This base carries a robot arm's shoulder drive and houses its motor and leads. From the shoulder axis at the underside, y rearward:

- Below: M8 bolts at (±75, -45), (±75, 105); 6 mm dowels at (0, -35), (0, 115); M4 at (±45, -30), (±45, 60).
- Drive: 110 mm flange seated at height 111, twelve M4 on a 102 circle; motor 80 across, hanging 90 below; 135 N m.
- Arm: sweeps at height 127.
- Stop: M10 x 35 screw, radius 66, at 205°, 16 kN sideways.
- Setting pin: 6 mm, radius 70.5, at 35°.
- Cable plate on top: centre y 120, 40 mm opening, M4 at ±28, ±17.
- Lids at y -63 and 146: M4 at x ±63, heights 116 and 58; x ±55 and 0, height 7.
- One M4 earth terminal inside the rear opening.

500 a year, in paper dust.

A closed box with a large hollow and several thick bosses suits a casting. At 500 a year a pattern and core pay, so I sand cast it in A356 and mill the faces that locate.

Walls are 7 mm. The core leaves through both ends and the top, and the end openings later admit motor leads and hands. Frames round them carry the lid threads.

The drive sits in a 110 mm bore, 15 mm deep, over a 90 mm passage that clears the motor. A ring 132 mm across hangs from the roof and gives its screws 12 mm of metal. At 135 N m each of the twelve carries 135/0.051/12 = 220 N.

The stop screw has a solid boss 50 mm deep, joined to that ring, because 16 kN would tear a thread out of a thin roof. The top is milled at 126 mm, 1 mm under the arm. The bolt flanges are 8.5 mm thick, and the body narrows above them to clear the bolt heads.

The part in CadQuery (millimetres):

```python
"""Base."""

import math
import cadquery as cq

PITCH = {3: 0.5, 4: 0.7, 5: 0.8, 6: 1, 8: 1.25, 10: 1.5, 25: 1.5}
CLEAR = {3: 3.4, 4: 4.5, 5: 5.5, 8: 9}
LEAD_IN = 0.5
DOWEL_FIT = 0.03
DRILL_POINT = 0.3
STOCK, DRAFT, CAST_FILLET = 2, 1.5, 3
STOP_THREAD = (10, 37.5)
LID_THREAD = (4, 9.5)
GLAND_PLATE_THREAD, EARTH_THREAD = (4, 8.5), (4, 9.5)
J1_STOP_ANGLE = 205
STOP_SINK = 1.5
STOP_SEAT = 19
STOP_BOSS_Z = 76
J1_LUG_TRACK = 66
MASTER_PIN, MASTER_DEPTH, MASTER_R, J1_MASTER_ANGLE = 6, 8, 70.5, 35
BASE_BOLT = 8
FOOT_SCREWS = [(x, y) for x in (-45, 45) for y in (-30, 60)]
BASE_DOWELS, BASE_DOWEL = [(0, -35), (0, 115)], (6, 12)
BASE_FRONT, BASE_REAR, BASE_TOP = -63, 146, 126
BASE_HALF, BASE_WAIST, WAIST_Z, BASE_EDGE = 70, 62, (28, 48), 6
FLANGE_HALF, FLANGE_T, FLANGE_REAR, FLANGE_ROOT = 84, 8.5, 118, 63
BOLT_SQUARE, BOLT_FRONT = 150, -45
BASE_BOLTS = [(s * BOLT_SQUARE / 2, BOLT_FRONT + y) for s in (-1, 1) for y in (0, BOLT_SQUARE)]
BASE_WALL, FRAME_WIDTH, FRAME_DEPTH, REAR_LINTEL = 7, 14, 16, 111
J1_SEAT, J1_RING_Z, J1_RING_R, J1_PASSAGE = 111, 99, 66, 90
BASE_GLAND = (0, 120)
LOOM_HOLE = 40
GLAND_PLATE_SCREWS = [(x, y) for y in (-17, 17) for x in (-28, 28)]
LID_SCREWS = [(s * x, z) for x, z in ((63, 116), (63, 58), (55, 7)) for s in (-1, 1)] + [(0, 7)]
BASE_EARTH, EARTH_LUG, EARTH_LUG_Y, EARTH_SEAT = (-40, 22), (-34, 28), (120, 136), 13  # x and z of the screw and of the lug's corner, in the rear opening
GEAR_OD, GEAR_RING_CIRCLE, GEAR_SCREW = 110, 102, 4
RING_SCREWS = 12
ORIGIN = [(0, 0)]


def slope(degrees):
    return math.tan(math.radians(degrees))


def polar(r, degrees):
    return r * math.cos(math.radians(degrees)), r * math.sin(math.radians(degrees))


def circle_of(d, count):
    return [polar(d / 2, 360 * k / count) for k in range(count)]


def moved(points, by):
    return [(x + by[0], y + by[1]) for x, y in points]


J1_STOP_AT = polar(J1_LUG_TRACK, J1_STOP_ANGLE)
J1_MASTER = polar(MASTER_R, J1_MASTER_ANGLE)
FRONT_FACE = cq.Plane((0, BASE_FRONT, 0), (1, 0, 0), (0, -1, 0))
REAR_FACE = cq.Plane((0, BASE_REAR, 0), (-1, 0, 0), (0, 1, 0))
EARTH_FACE = cq.Plane((BASE_EARTH[0], EARTH_LUG_Y[1], BASE_EARTH[1]), (1, 0, 0), (0, 1, 0))


def top_plane(z):
    return cq.Plane((0, 0, z), (1, 0, 0), (0, 0, 1))


def turned(profile):
    """Revolves (radius, height) corners about z."""
    return cq.Workplane("XZ").polyline(profile).close().revolve(360, (0, 0, 0), (0, 1, 0))


def rod(d, z0, z1, at=ORIGIN):
    return cq.Workplane(top_plane(z0)).pushPoints(at).circle(d / 2).extrude(z1 - z0)


def hanging_boss(d, tip, roof):
    """A boss, blended into the roof that it hangs from, to be taken out of a room."""
    r, bend = d / 2, CAST_FILLET * math.sqrt(0.5)
    return (
        cq.Workplane("XZ")
        .moveTo(0, tip)
        .lineTo(r, tip)
        .lineTo(r, roof - CAST_FILLET)
        .threePointArc((r + CAST_FILLET - bend, roof - CAST_FILLET + bend), (r + CAST_FILLET, roof))
        .lineTo(r + 2 * CAST_FILLET, roof)
        .lineTo(r + 2 * CAST_FILLET, roof + 1)
        .lineTo(0, roof + 1)
        .close()
        .revolve(360, (0, 0, 0), (0, 1, 0))
    )


def seat(d, mouth, floor):
    """A bore with a lead-in at its mouth."""
    way = math.copysign(LEAD_IN, floor - mouth)
    return turned([(0, mouth - way), (d / 2 + 2 * LEAD_IN, mouth - way), (d / 2, mouth + way), (d / 2, floor), (0, floor)])


def tapped(m, depth, plane, at=ORIGIN):
    """Blind threads along -z of each place, drilled three pitches deeper."""
    core, floor = (m - PITCH[m]) / 2, depth + 3 * PITCH[m]
    thread = turned([(0, 0.5), (m / 2, 0.5), (m / 2, -depth), (core, -depth), (core, -floor), (0, -floor - 2 * core * DRILL_POINT)]).val()
    return cq.Workplane(plane).pushPoints(at).eachpoint(lambda loc: thread.moved(loc), True)


def base_section(front, rear, inset, low, high, corner, foot, crown=0):
    """The waisted outline of the base as seen from the front; top and bottom may be crowned for draft."""
    half = [(BASE_WAIST - inset, low), (BASE_WAIST - inset, WAIST_Z[0]), (BASE_HALF - inset, WAIST_Z[1]), (BASE_HALF - inset, high)]
    outline = [*([(0, low - crown)] if crown else []), *half, *([(0, high + crown)] if crown else []), *[(-x, z) for x, z in half[::-1]]]
    body = cq.Workplane("XZ", origin=(0, front, 0)).polyline(outline).close().extrude(front - rear)
    for z, radius in ((high, corner), (low, foot)):
        if radius:
            body = body.edges("|Y").filter(lambda e: abs(e.Center().x) > 1 and abs(e.Center().z - z) < 1e-6).fillet(radius)
    return body


def base_outside():
    """The base with its flanges, whose top and rear keep the draft."""
    rise, top, edge = slope(DRAFT), FLANGE_T + 1.5, FLANGE_HALF + 1
    root = top + (FLANGE_HALF - FLANGE_ROOT) * rise
    half = [(FLANGE_HALF, 0), (FLANGE_HALF, FLANGE_T), (FLANGE_ROOT, FLANGE_T), (FLANGE_ROOT, root)]
    flange = (
        cq.Workplane("XZ", origin=(0, BASE_FRONT, 0))
        .polyline([*half, (0, top + FLANGE_HALF * rise), *[(-x, z) for x, z in half[::-1]]])
        .close()
        .extrude(BASE_FRONT - FLANGE_REAR - 10)
    )
    plan = (
        cq.Workplane("XY", origin=(0, 0, -10))
        .polyline([(-edge, BASE_FRONT - 10), (edge, BASE_FRONT - 10), (edge, FLANGE_REAR), (0, FLANGE_REAR + edge * rise), (-edge, FLANGE_REAR)])
        .close()
        .extrude(40)
    )
    return base_section(BASE_FRONT, BASE_REAR, 0, 0, BASE_TOP, BASE_EDGE, 0).union(flange.intersect(plan))


def base_room():
    room = (
        base_section(BASE_FRONT + FRAME_DEPTH, BASE_REAR - FRAME_DEPTH, BASE_WALL, BASE_WALL, BASE_TOP - BASE_WALL, 6, 3)
        .faces("|Y")
        .edges()
        .fillet(CAST_FILLET - 0.5)
    )
    room = room.cut(hanging_boss(2 * J1_RING_R, J1_RING_Z, BASE_TOP - BASE_WALL))
    for x, y in moved(GLAND_PLATE_SCREWS[:2], BASE_GLAND):
        room = room.cut(hanging_boss(12, REAR_LINTEL, BASE_TOP - BASE_WALL).translate((x, y, 0)))
    room = room.cut(rod(STOP_SEAT + 3, STOP_BOSS_Z, BASE_TOP, [J1_STOP_AT]))
    return room.cut(rod(2.5 * MASTER_PIN, REAR_LINTEL, BASE_TOP, [J1_MASTER]))


def earth_lug():
    """As cast, in a lower corner of the rear opening."""
    x, y, z = 1 - BASE_WAIST, EARTH_LUG_Y[0], BASE_WALL / 2
    return (
        cq.Workplane("XY")
        .box(EARTH_LUG[0] - x, EARTH_LUG_Y[1] + STOCK - y, EARTH_LUG[1] - z, centered=False)
        .translate((x, y, z))
        .edges(">X and >Z")
        .fillet(CAST_FILLET)
    )


def earth_seat():
    """Milled on the lug for the terminal, whose tail points up."""
    return (
        cq.Workplane(EARTH_FACE)
        .center(0, -EARTH_SEAT / 4)
        .slot2D(1.5 * EARTH_SEAT, EARTH_SEAT, 90)
        .extrude(BASE_REAR - EARTH_LUG_Y[1])
    )


# The second dowel of a pair only clocks its piece.
dowel_slot = (
    cq.Workplane("XY")
    .pushPoints(BASE_DOWELS[1:])
    .slot2D(1 + BASE_DOWEL[0] + DOWEL_FIT, BASE_DOWEL[0] + DOWEL_FIT, 90)
    .extrude(BASE_WALL)
)

base = (
    base_outside()
    .cut(base_room())
    .cut(base_section(BASE_FRONT, BASE_FRONT + FRAME_DEPTH + 1, FRAME_WIDTH, FRAME_WIDTH + 1, J1_RING_Z - 3, 6, 3, 1.5))
    .cut(base_section(BASE_REAR - FRAME_DEPTH - 1, BASE_REAR, FRAME_WIDTH, FRAME_WIDTH + 1, REAR_LINTEL, 6, 3, 1.5))
    .union(earth_lug())
    .cut(rod(CLEAR[BASE_BOLT], 0, FLANGE_T, BASE_BOLTS))
    .cut(seat(GEAR_OD, BASE_TOP, J1_SEAT))
    .cut(rod(J1_PASSAGE, J1_RING_Z - 1, J1_SEAT))
    .cut(rod(GEAR_SCREW, J1_RING_Z - 4, J1_SEAT, circle_of(GEAR_RING_CIRCLE, RING_SCREWS)))
    .cut(rod(LOOM_HOLE, REAR_LINTEL - 1, BASE_TOP, [BASE_GLAND]))
    .cut(tapped(*GLAND_PLATE_THREAD, top_plane(BASE_TOP), moved(GLAND_PLATE_SCREWS, BASE_GLAND)))
    .cut(rod(STOP_SEAT, BASE_TOP - STOP_SINK, BASE_TOP, [J1_STOP_AT]))
    .cut(tapped(*STOP_THREAD, top_plane(BASE_TOP - STOP_SINK), [J1_STOP_AT]))
    .cut(rod(MASTER_PIN, BASE_TOP - MASTER_DEPTH, BASE_TOP, [J1_MASTER]))
    .cut(rod(BASE_DOWEL[0] + DOWEL_FIT, 0, BASE_WALL, BASE_DOWELS[:1]))
    .cut(dowel_slot)
    .cut(rod(4, 0, BASE_WALL, FOOT_SCREWS))
    .cut(tapped(*LID_THREAD, FRONT_FACE, LID_SCREWS))
    .cut(tapped(*LID_THREAD, REAR_FACE, LID_SCREWS))
    .cut(earth_seat())
    .cut(tapped(*EARTH_THREAD, EARTH_FACE))
)

result = base
```
